This is the left side of a quadcopter's nose cage. It ties the bottom plate to the top plate, guards the flight camera in head-on crashes and carries its tilt pivot.

Datum: y forward from the frame centre, height from the bottom plate's upper face, depth outward from the cheek's inner face. The top plate is at height 32.
- M3 screws from below at y 70 and 99.5 reach up to 6.2 mm in; from above at y 70 and 90, 5.5 mm. All lie at depth 2.75.
- Pivot at y 94, height 17. A silicone spool with a 9.4 mm neck turns there, slightly squeezed, and grips a web 1.6 mm thick.
- A 4 mm spacer, 8 mm behind the pivot, swings from 10° to 45° below the horizontal and must be stopped at both ends.
- A clamp plate, a 13 mm disc with a 4.8 mm wide tail to that spacer, turns at depth 4 to 5.2.

From 15° to 40°, spacer and plate stay 0.5 mm off the metal. A propeller passes at depth 10. We need 1,500 a year.

The cheek takes the crash and holds four threads in its edges, so it is milled from 7075-T6 plate. At 1,500 a year a casting die would not bring that strength. A thickness of 5.5 mm leaves 1.25 mm beside each M3 thread below the bevel, sinks the clamp plate below the outer face and stays well inside the propeller's limit.

The outer face is pocketed down to the 1.6 mm web. The pocket is 14 mm round the pivot, with a fan for the plate's tail, which gives the 0.5 mm float. A 9 mm seat, 0.4 mm tight on the spool's neck, goes through the web, chamfered on the inner side where the spool enters. The curved slot is 5 mm wide, and its ends meet the spacer at 10° and 45°.

Threads run 7.5 mm deep at the foot and 6.5 mm at the top, past the screw tips. A window behind the pivot takes out weight. Outer edges are bevelled 0.8 mm.

The part in CadQuery (millimetres):

```python
"""Left cheek: the right one mirrored, so in the finished part x runs backward from the frame centre, and the pivot is at x -94."""

import math
import cadquery as cq

BOTTOM_T = 2.5
ARM_T = 5
MIDDLE_T = 2
STANDOFF_L = 25
BOTTOM_Z = 3  # the frame stands on its arm screws' heads
ARM_Z = BOTTOM_Z + BOTTOM_T
MIDDLE_Z = ARM_Z + ARM_T
DECK_Z = MIDDLE_Z + MIDDLE_T
TOP_Z = DECK_Z + STANDOFF_L
M3 = 3
M3_CORE = 2.5
FOOT_THREAD, TOP_THREAD, CORE_RUN, THREAD_LEAD_IN = 7.5, 6.5, 0.8, 0.2  # tapped holes in the cheeks
LEAD_IN = 0.3
CHEEK_T = 5.5
CAGE_TOP_Y = (70, 90)
CAGE_FOOT_Y = (CAGE_TOP_Y[0], 99.5)
CHEEK_H = TOP_Z - ARM_Z
CHEEK_NOSE = [(104, 0), (108, 7.5), (108, 16.5), (106.5, 24.5), (102.5, 30.5)]
CHEEK_OUTLINE = [(66, 0), (75, 0), (78.5, 4.2), (90, 5), (95, 0), *CHEEK_NOSE, (95.5, CHEEK_H), (66, CHEEK_H),
                 (66, 25), (70.5, 19.5), (70.5, 12.5), (66, 7)]
CHEEK_HOLLOW_R = 5.5
CHEEK_WINDOW, CHEEK_WINDOW_R = [(73.5, 11.5), (76.5, 7), (81, 7), (81, 19), (85.5, 28.5), (77, 28.5), (73.5, 19.5)], 2.3
CHEEK_BEVEL, CHEEK_NOSE_BEVEL = 0.8, 1.5
CAMERA_Y = 94
CAMERA_Z = ARM_Z + 17  # a camera 23.3 high clears the bottom plate at full tilt
CAMERA_LOW = 10
CAMERA_HIGH = 45
CAMERA_SCREW_PITCH = 8
SEAT_D, SEAT_T = 9, 1.6  # the damper's seat, and the web of the cheek round it
CAMERA_FLOAT = 0.5  # until 3.6 degrees short of either stop, no metal that is screwed to the camera comes nearer to a cheek
SPACER_D = 4
CLAMP_D = 13
CLAMP_TAIL_W = 4.8


def tilted(tilt, along, across=0):
    """A point of the camera's tail at a tilt, from the pivot."""
    a = math.radians(180 + tilt)
    return (along * math.cos(a) - across * math.sin(a), along * math.sin(a) + across * math.cos(a))


def stop_slot():
    """The rear spacer floats in it, and meets its ends at the lowest and the highest tilt."""
    short = math.degrees(CAMERA_FLOAT / CAMERA_SCREW_PITCH)
    low, high = CAMERA_LOW + short, CAMERA_HIGH - short
    middle = (low + high) / 2
    inner = CAMERA_SCREW_PITCH - SPACER_D / 2 - CAMERA_FLOAT
    outer = CAMERA_SCREW_PITCH + SPACER_D / 2 + CAMERA_FLOAT
    return (
        cq.Workplane("XY")
        .moveTo(*tilted(low, outer))
        .threePointArc(tilted(middle, outer), tilted(high, outer))
        .tangentArcPoint(tilted(high, inner), relative=False)
        .threePointArc(tilted(middle, inner), tilted(low, inner))
        .tangentArcPoint(tilted(low, outer), relative=False)
        .close()
        .extrude(CHEEK_T)
    )


def clamp_recess():
    """The room in which the clamp plate swings."""
    half = CLAMP_TAIL_W / 2 + CAMERA_FLOAT
    radius = CLAMP_D / 2 + CAMERA_FLOAT
    root = math.sqrt(radius**2 - half**2)  # where the tail's sides leave the round
    outer = CAMERA_SCREW_PITCH + half
    middle = (CAMERA_LOW + CAMERA_HIGH) / 2
    return (
        cq.Workplane("XY")
        .moveTo(*tilted(CAMERA_LOW, root, -half))
        .lineTo(*tilted(CAMERA_LOW, CAMERA_SCREW_PITCH, -half))
        .tangentArcPoint(tilted(CAMERA_LOW, outer), relative=False)
        .threePointArc(tilted(middle, outer), tilted(CAMERA_HIGH, outer))
        .tangentArcPoint(tilted(CAMERA_HIGH, CAMERA_SCREW_PITCH, half), relative=False)
        .lineTo(*tilted(CAMERA_HIGH, root, half))
        .threePointArc(tilted(middle, -radius), tilted(CAMERA_LOW, root, -half))
        .close()
        .extrude(CHEEK_T)
    )


def make_right_cheek():
    """Lies on its inner face: x is the frame's y, and y the height over the bottom plate."""
    pivot = (CAMERA_Y, CAMERA_Z - ARM_Z)
    window = cq.Workplane("XY").polyline(CHEEK_WINDOW).close().extrude(CHEEK_T).edges("|Z").fillet(CHEEK_WINDOW_R)
    cheek = (
        cq.Workplane("XY")
        .polyline(CHEEK_OUTLINE)
        .close()
        .extrude(CHEEK_T)
        .edges("|Z")
        .edges(cq.selectors.BoxSelector((70, 4, 0), (91, 20, CHEEK_T)))
        .fillet(CHEEK_HOLLOW_R)
        .faces(">Z")
        .edges()
        .chamfer(CHEEK_BEVEL)
        .faces("<Z")
        .edges()
        .filter(lambda e: e.Center().x > CHEEK_NOSE[0][0])
        .chamfer(CHEEK_NOSE_BEVEL)
        .cut(window)
        .cut(clamp_recess().translate((*pivot, SEAT_T)))
        .cut(stop_slot().translate((*pivot, 0)))
    )
    inner_face = cq.Workplane(cq.Plane((*pivot, 0), (1, 0, 0), (0, 0, -1)))
    cheek = cheek.copyWorkplane(inner_face).cskHole(SEAT_D, SEAT_D + 2 * LEAD_IN, 90)
    for places, height, way, depth in ((CAGE_TOP_Y, CHEEK_H, 1, TOP_THREAD), (CAGE_FOOT_Y, 0, -1, FOOT_THREAD)):
        edge_face = cq.Workplane(cq.Plane((0, height, CHEEK_T / 2), (1, 0, 0), (0, way, 0)))
        points = [(y, 0) for y in places]
        cheek = (
            cheek.copyWorkplane(edge_face)
            .pushPoints(points)
            .hole(M3_CORE, depth + CORE_RUN)
            .pushPoints(points)
            .cskHole(M3, M3 + 2 * THREAD_LEAD_IN, 90, depth)
        )
    return cheek


result = make_right_cheek().mirror("YZ")
```
